Two angular contact bearings carry the screw of an electric cylinder. They sit in a block and stand 8 mm out of its underside. Your part clamps their 72 mm outer rings, and takes the whole thrust when the rod pushes: 25.5 kN, up to 38 kN.

Measured down from the block's underside:
- The block has six M8 threads on an 88 mm circle.
- A 42 mm spacer turns with the screw from 8 to 21 mm. A shaft seal, 42 x 62 x 7, has to run on it and keep belt dust out of the bearings.
- A 45 mm locknut begins at 21 mm and must stay open to a hook spanner.
- A 20 mm drive plate lies against the block. Its 106 mm opening surrounds your part and is centred by it. Nothing may stand below the plate.

300 a year.

The part is a ring that clamps, seals and centres, so it is turned from C45 bar, drilled and blackened.

It is 19.5 mm thick. Its cup, 72 mm across, is 7.5 mm deep, while the bearings stand out 8. The remaining 0.5 mm gap to the block makes sure that the screws clamp the rings and not the block. Less the chamfer on the rings' edge, the ledge bears on about 840 mm².

Six M8 screws at 12 N m give about 45 kN of clamping, so the thrust doesn't lift the ring. The clamping alone presses the ledge with 54 MPa. Even with the whole 38 kN on top it would be 99 MPa, which C45 bears easily. Their heads sit in 8.5 mm counterbores and end above the plate's lower face.

The seal's 62 mm seat opens toward the bearings and stops 3 mm from the lower face. The 54 mm bore below it leaves room round the spacer.

The outside is 105.9 mm, a sliding fit in the plate. The lower face ends 1 mm above the locknut, which stays free for its spanner.

CAD program (build123d, mm):

```python
"""Retainer. z = 0 is its lower face, 20 mm below the block's underside, and z rises toward the block."""

import math
from build123d import *

LEAD_IN = 0.5
PLAY = 0.05
CLEAR = {3: 3.4, 4: 4.5, 5: 5.5, 6: 6.6, 8: 9, 10: 11, 12: 13.5}
THRUST_BEARING = (30, 72, 19)
BEARING_OUT = 8
RETAINER_D, RETAINER_T, RETAINER_BORE, RETAINER_PCD = 106, 19.5, 54, 88
RETAINER_GAP = 0.5  # the retainer stands off the block, so its screws clamp the outer rings
RETAINER_CUP = BEARING_OUT - RETAINER_GAP
RETAINER_SINK_D = 14
RETAINER_SINK = 8.5
SCREW_SEAL, SEAL_Z = (42, 62, 7), 3  # DIN 3760
UP = (Align.CENTER, Align.CENTER, Align.MIN)
CUT = Mode.SUBTRACT


def polar(r, angle):
    return r * math.cos(math.radians(angle)), r * math.sin(math.radians(angle))


def circle_of(pcd, count, start=0):
    return [polar(pcd / 2, start + 360 * k / count) for k in range(count)]


RETAINER_HOLES = circle_of(RETAINER_PCD, 6)


def from_below(places, z=0):
    return [Pos(x, y, z) * Rot(180, 0, 0) for x, y in places]


def rims(builder, *circles):
    """The round edges of a part with these (diameter, z)."""
    return [e for e in builder.edges().filter_by(GeomType.CIRCLE)
            if any(abs(2 * e.radius - d) < 1e-3 and abs(e.arc_center.Z - z) < 1e-3 for d, z in circles)]


class Steps(BasePartObject):
    """A hole down from each place, in steps of (diameter, depth)."""

    def __init__(self, *steps):
        first, *rest = [Solid.make_cylinder(d / 2, depth, Plane((0, 0, 0), z_dir=(0, 0, -1))) for d, depth in steps]
        super().__init__(first.fuse(*rest) if rest else first, mode=CUT)


outside, floor = RETAINER_D - 2 * PLAY, RETAINER_T - RETAINER_CUP
with BuildPart() as retainer:
    Cylinder(outside / 2, RETAINER_T, align=UP)
    with Locations((0, 0, RETAINER_T)):
        Steps((THRUST_BEARING[1], RETAINER_CUP), (SCREW_SEAL[1], RETAINER_T - SEAL_Z), (RETAINER_BORE, RETAINER_T))
    chamfer(rims(retainer, (outside, 0), (outside, RETAINER_T), (THRUST_BEARING[1], RETAINER_T), (SCREW_SEAL[1], floor)), LEAD_IN)
    with Locations(from_below(RETAINER_HOLES)):
        Steps((RETAINER_SINK_D, RETAINER_SINK), (CLEAR[8], RETAINER_T))

result = retainer.part
```
